A hand exoskeleton rests on the back of the wrist through this pad, which also anchors two flat strips that run on to the hand. Take X toward the fingers from the clamp bolt, Y toward the little finger and Z up from the arm's axis. The clamp leg's face is at Y -33; a glued-in stud, 6 mm in diameter and reaching 8 mm into the pad, lies along Y at X 0, Z 26. Two pockets in the leg, 3.5 to 5.6 mm from that axis and 1.8 mm deep, are there to limit the pad's swivel. One lies toward the fingers, from 23° above the X direction to 28° below it, and the other is the same turned by 180°, toward the elbow. The strips lie side by side over Y ±16 with their undersides at Z 26.4. Four M3 screws at X -11 and 3, Y ±12 clamp them against 200 N of slip, through 4.2 mm bushes that reach 0.9 mm below the strips, into nuts 5.5 mm across flats and 2.4 mm high. Underneath is a 2 mm liner on a wrist curved to about 57 mm radius. The squeeze is up to 35 N; 40 are needed yearly.

Two shapes have to meet here: a curved wrist below and flat strips above. I print a 2.6 mm shell, 46 mm long and 57 mm wide, with an inner radius of 59.4 mm to leave room for the liner. A flat seat at Z 26.4 is built up on it. Tough resin suits 40 a year without a mould, and the seat prints facing up, so it stays clean.

The nuts sit in hexagonal pockets open toward the wrist, under a 1.2 mm roof. The two toward the little finger stand out by up to 0.3 mm at their inner edge, which the 2 mm liner takes up. The bushes end 0.3 mm short of the nuts, so tightening the screws nips the strips and the roof together and not the bushes against the nuts.

The clamp holds the pad from one side, which twists it. The lug therefore starts as a small oval round the stud, with about 2 mm of wall, and flares to 28 mm long where it runs into the shell. Two nibs on its face enter the leg's pockets by 1.5 mm and end the swivel.

The part in build123d (millimetres):

```python
"""Upper wrist pad."""

import math
from build123d import *

FRAME_Y = -45
FRAME_T = 12
WRIST_Z = 26
PAD_R = 62
PAD_T = 2.6
PAD_Y = 2
WRIST_SEAT = 26.4
WRIST_PAD_L = 46
WRIST_PAD_Y = (-27, 30)
LUG_GAP = 0.3
NIB_IN, NIB_R, NIB_HALF, NIB_H = 3.7, 5.4, 20, 1.5  # two nibs on the lug end the swivel
PAD_STUD_D = 6
PAD_STUD_L = 8
GUIDE_X = (-11, 3)
GUIDE_Y = 12
GLUE_GAP = 0.1
BUSH_D = 4.2
GUIDE_ROOF = 1.2
LEAD_IN = 0.3  # at the mouth of the stud's hole
SUB, CUT_TO = Mode.SUBTRACT, Mode.INTERSECT


def polar(r, angle):
    return (r * math.cos(math.radians(angle)), r * math.sin(math.radians(angle)))


def corners(points, closed=False):
    """For points (x, y) or (x, y, radius): each corner's start, middle and end, and its turn in degrees (left is positive)."""
    spots, out = [Vector(*p[:2]) for p in points], []
    for k, p in enumerate(points):
        here = spots[k]
        if len(p) < 3 or not closed and k in (0, len(points) - 1):
            out.append((here, None, here, 0))
            continue
        a, b = (here - spots[k - 1]).normalized(), (spots[(k + 1) % len(spots)] - here).normalized()
        turn = math.atan2(a.cross(b).Z, a.dot(b))
        run = p[2] * math.tan(abs(turn) / 2)
        out.append((here - a * run, here + (b - a).normalized() * p[2] * (1 / math.cos(turn / 2) - 1), here + b * run, math.degrees(turn)))
    return out


def path(points, closed=False):
    """Lines and tangent arcs through the points."""
    turns, edges = corners(points, closed), []
    for k, (start, middle, end, _) in enumerate(turns):
        if middle is not None:
            edges.append(Edge.make_three_point_arc(start, middle, end))
        if (closed or k < len(turns) - 1) and (end - turns[(k + 1) % len(turns)][0]).length > 1e-6:
            edges.append(Edge.make_line(end, turns[(k + 1) % len(turns)][0]))
    return Wire(edges)


def outline(points):
    face = Face(path(points, True))
    return face if face.normal_at().Z > 0 else -face


def disc(r, x=0, y=0):
    return Pos(x, y) * Face(Wire.make_circle(r))


def rectangle(x0, x1, y0, y1, r):
    return outline([(x0, y0, r), (x1, y0, r), (x1, y1, r), (x0, y1, r)])


def sector(r0, r1, a0, a1):
    half = (a0 + a1) / 2
    face = Face(Wire([Edge.make_three_point_arc(polar(r1, a0), polar(r1, half), polar(r1, a1)), Edge.make_line(polar(r1, a1), polar(r0, a1)),
                      Edge.make_three_point_arc(polar(r0, a1), polar(r0, half), polar(r0, a0)), Edge.make_line(polar(r0, a0), polar(r1, a0))]))
    return face if face.normal_at().Z > 0 else -face


def hexagon(flats, turn=0):
    return outline([polar(flats / math.sqrt(3), turn + 60 * k) for k in range(6)])


def upward(face, z0, z1, mode=Mode.ADD, at=Location()):
    """Extrudes a plan (x, y) from z0 to z1."""
    return extrude(at * Pos(0, 0, z0) * face, amount=z1 - z0, dir=Plane(at).z_dir, mode=mode)


def across(face, y0, y1, mode=Mode.ADD):
    """Extrudes a side view (x, z) from y0 to y1."""
    return extrude(Pos(0, y0, 0) * (Plane.XZ * face), amount=y1 - y0, dir=(0, 1, 0), mode=mode)


def along(face, x0, x1, mode=Mode.ADD):
    """Extrudes a section (y, z) from x0 to x1."""
    return extrude(Pos(x0, 0, 0) * (Plane.YZ * face), amount=x1 - x0, dir=(1, 0, 0), mode=mode)


def block(x0, x1, y0, y1, z0, z1, mode=Mode.ADD, at=Location()):
    return upward(outline([(x0, y0), (x1, y0), (x1, y1), (x0, y1)]), z0, z1, mode, at)


def peg(d, a, b, mode=Mode.ADD):
    a, b = Vector(a), Vector(b)
    return add(Solid.make_cylinder(d / 2, (b - a).length, Plane(origin=a, z_dir=b - a)), mode=mode)


def bore(d, a, b):
    return peg(d, a, b, SUB)


def mouth(d, at, inward):
    """The lead-in of a hole."""
    return add(Solid.make_cone(d / 2 + LEAD_IN, d / 2 - LEAD_IN, 2 * LEAD_IN, Plane(origin=at, z_dir=inward)), mode=SUB)


def pad_centre(seat):
    return seat - 0.3 - PAD_R


def pad_shell(seat, length, y0, y1):
    """A plate curved to the arm."""
    centre = pad_centre(seat)
    with BuildPart() as pad:
        along(Pos(PAD_Y, centre) * sector(PAD_R - PAD_T, PAD_R, 50, 130), -length / 2 - 1, length / 2 + 1)
        upward(outline([(-length / 2, y0, 16), (length / 2, y0, 16), (length / 2, y1, 18), (-length / 2, y1, 18)]), 0, 40, CUT_TO)
        fillet([e for e in pad.edges() if all(abs(math.hypot(p.Y - PAD_Y, p.Z - centre) - PAD_R) < 0.01 for p in (e @ 0, e @ 1))], 1)
    return pad.part


def pad_body(shell, seat, bolt_z):
    """A pad with the flared lug that swivels on a leg."""
    centre, face_y = pad_centre(seat), FRAME_Y + FRAME_T + LUG_GAP
    crown = lambda y: centre + math.sqrt(PAD_R ** 2 - (y - PAD_Y) ** 2)
    with BuildPart() as pad:
        add(shell)
        rows = [(face_y, 5.6, 5.2, bolt_z), (face_y + 3.5, 7.4, 5.7, bolt_z), (face_y + 8, 11.5, 5.9, (4 * bolt_z + crown(face_y + 8)) / 5), (face_y + 14.5, 14, 1.1, crown(face_y + 14.5) - 1.4)]
        loft([Plane(origin=(0, y, z), x_dir=(1, 0, 0), z_dir=(0, -1, 0)) * Face(Wire(Edge.make_ellipse(a, b))) for y, a, b, z in rows])
        bore(PAD_STUD_D + GLUE_GAP, (0, face_y, bolt_z), (0, face_y + PAD_STUD_L, bolt_z))
        mouth(PAD_STUD_D + GLUE_GAP, (0, face_y, bolt_z), (0, 1, 0))
        for angle in (0, 180):
            across(Pos(0, bolt_z) * sector(NIB_IN, NIB_R, angle - NIB_HALF, angle + NIB_HALF), face_y - LUG_GAP - NIB_H, face_y)
    return pad.part


def arm_room(seat):
    along(disc(PAD_R - PAD_T, PAD_Y, pad_centre(seat)), -40, 40, SUB)


GUIDE_NUT_Z = WRIST_SEAT - GUIDE_ROOF

with BuildPart() as pad:
    add(pad_body(pad_shell(WRIST_SEAT, WRIST_PAD_L, *WRIST_PAD_Y), WRIST_SEAT, WRIST_Z))
    loft([Pos(0, 0, z) * rectangle(-WRIST_PAD_L / 2 + 0.8, WRIST_PAD_L / 2 - 0.8, -w, w, 5) for z, w in ((WRIST_SEAT - 4, 18), (WRIST_SEAT, 16))])
    arm_room(WRIST_SEAT)
    block(-30, 30, -16.2, 16.2, WRIST_SEAT, 40, SUB)
    for x in GUIDE_X:
        for y in (-GUIDE_Y, GUIDE_Y):
            bore(BUSH_D + 0.2, (x, y, 15), (x, y, 30))
            upward(Pos(x, y) * hexagon(5.7), 15, GUIDE_NUT_Z, SUB)

result = pad.part
```
